This is the moving half of a drone arm's fold, needed 2,400 times a year for left- and right-hand joints alike. With x along the open arm, y toward the hinge and z up, it holds a 40 mm tube (up to 0.25 mm oversize, with a 5.1 mm hole on the hinge side at x = 56) that starts at x = 30, and swings between plates at z = ±28 on an 8 mm pin at (34, 31) in bushes of 10 mm outside diameter with 1 mm flanges; it also takes a 9 mm threaded bush at (64, 31) and a 6 mm catch pin at (66, -30), hooked by a lever above z = 21.4. A 12 mm post at (20, -20) stops it open, and after 95° it must stop on a flat flank 16 mm from the hinge axis, at 45° to the open arm; the rotor lifts 161 N at x = 570. In the other hand's joint the lever lies below, and the screw in the threaded bush stops the arm at 71°.

Lugs, tube socket and catch rib all run along the arm, so I extrude them as one 6061 section, saw it, and mill each feature to its own length. Two 10 mm lugs, 53.6 mm over their outer faces, leave room for the bush flanges. They are symmetrical, so turning the piece over serves the other hand.

Lift puts 86 N m into the hinge, or 1.98 kN on each lug. The thinnest metal at the eye is 3 mm; tearing it along two 3 × 10 mm planes takes 33 MPa, which is low.

The socket is 54 mm deep and bored 40.35 mm, leaving glue room even round a large tube. A 38 mm lip stops the tube, and a tapped M5 hole takes a screw that sets its angle and backs up the bond.

The end face at x = 26 meets the open stop. A heel reaching 20.8 mm past the pin meets the flank at 95°. The catch rib ends at z = 21, just under the lever.

CAD program (build123d, mm):

```python
"""Knuckle. The moving half of a fold, cut from an extrusion."""

from math import cos, radians
from build123d import *

CUT = Mode.SUBTRACT
TUBE_BOND = 0.35  # glue room on the diameter, round a tube that may be 0.25 over size
BAY = 56  # between the plates
BLOCK_WIDTH = 60
ARM_D = 40
ARM_START = 30
KNUCKLE_D, KNUCKLE_START, KNUCKLE_END = 47, 26, 84
HINGE = (34, 31)
BUSH_D = 10
LUG_WIDTH, LUG_HEIGHT, LUG_THICK = 16, 53.6, 10
ARM_SCREW = (56, 24.5)
FOLD_SCREW_R = 30
FOLD_SCREW = (HINGE[0] + FOLD_SCREW_R, HINGE[1])
FOLD_NUT_D = 9
CATCH = (66, -30)
CATCH_LUG_Z, CATCH_LUG_WIDTH = (9, 21), 14
DOWEL_D = 6
FOLD = 95


def rod(start, end, d, mode=Mode.ADD):
    way = Vector(end) - Vector(start)
    with BuildSketch(Plane(start, z_dir=way)) as round_end:
        Circle(d / 2)
    extrude(round_end.sketch, way.length, mode=mode)


def posts(spots, d, z0, z1, mode=Mode.ADD):
    with BuildSketch(Plane.XY.offset(z0)) as plan:
        with Locations(*spots):
            Circle(d / 2)
    extrude(plan.sketch, z1 - z0, mode=mode)


def holes(spots, d, z0, z1):
    posts(spots, d, z0, z1, CUT)


FLIP = Rot(180, 0, 0)


def point(place, x=0, y=0, z=0):
    return (place * Pos(x, y, z)).position


def spots(places, pattern):
    """Where a pattern of holes falls in the plan, for each of the places."""
    return [(point(place, *p).X, point(place, *p).Y) for place in places for p in pattern]


HINGE_SPOTS = spots([Rot(0, 0, 45), FLIP * Rot(0, 0, 45)], [HINGE])
HEEL = (HINGE_SPOTS[0][1] - BLOCK_WIDTH / 2) / cos(radians(135 - FOLD))  # meets the flat flank when the arm is folded by 95 degrees
KNUCKLE_BLEND, LUG_END = 3.5, FOLD_SCREW[0] + LUG_WIDTH / 2


def knuckle_section(hinge_reach=0, catch=False):
    """Across the arm: the ring, with two hinge lugs out to hinge_reach past the pin, and the catch lug."""
    with BuildSketch() as section:
        Circle(KNUCKLE_D / 2)
        if hinge_reach:
            lug = [(ARM_SCREW[1], 6), (ARM_D / 2, LUG_HEIGHT / 2 - LUG_THICK - 3), (ARM_D / 2 + 2, LUG_HEIGHT / 2 - LUG_THICK),
                   (HINGE[1] + hinge_reach, LUG_HEIGHT / 2 - LUG_THICK), (HINGE[1] + hinge_reach, LUG_HEIGHT / 2),
                   (HINGE[1] - 9, LUG_HEIGHT / 2), (0, KNUCKLE_D / 2)]
            Polygon(*[(y, -z) for y, z in lug[::-1]], *lug, align=None)
        if catch:
            with Locations((CATCH[1] - 7, CATCH_LUG_Z[0])):
                Rectangle(30, CATCH_LUG_Z[1] - CATCH_LUG_Z[0], align=Align.MIN)
            fillet(section.vertices().sort_by_distance((-KNUCKLE_D / 2, CATCH_LUG_Z[0]))[0], KNUCKLE_BLEND)
    return section.sketch


with BuildPart() as piece:
    for start, end, section in ((KNUCKLE_START, KNUCKLE_END, knuckle_section()),
                                (KNUCKLE_START, LUG_END, knuckle_section(LUG_WIDTH / 2)),
                                (HINGE[0], KNUCKLE_START + LUG_WIDTH, knuckle_section(HEEL)),
                                (CATCH[0] - CATCH_LUG_WIDTH / 2, CATCH[0] + CATCH_LUG_WIDTH / 2, knuckle_section(catch=True))):
        extrude(Plane.YZ.offset(start) * section, end - start, dir=(1, 0, 0))
    rod((KNUCKLE_START, 0, 0), (KNUCKLE_END, 0, 0), ARM_D - 2, CUT)
    rod((ARM_START, 0, 0), (KNUCKLE_END, 0, 0), ARM_D + TUBE_BOND, CUT)
    holes([HINGE], BUSH_D, -BAY, BAY)
    holes([FOLD_SCREW], FOLD_NUT_D, -BAY, BAY)
    rod((ARM_SCREW[0], 0, 0), (*ARM_SCREW, 0), 5, CUT)
    holes([CATCH], DOWEL_D - 0.02, 0, BAY)

result = piece.part
```
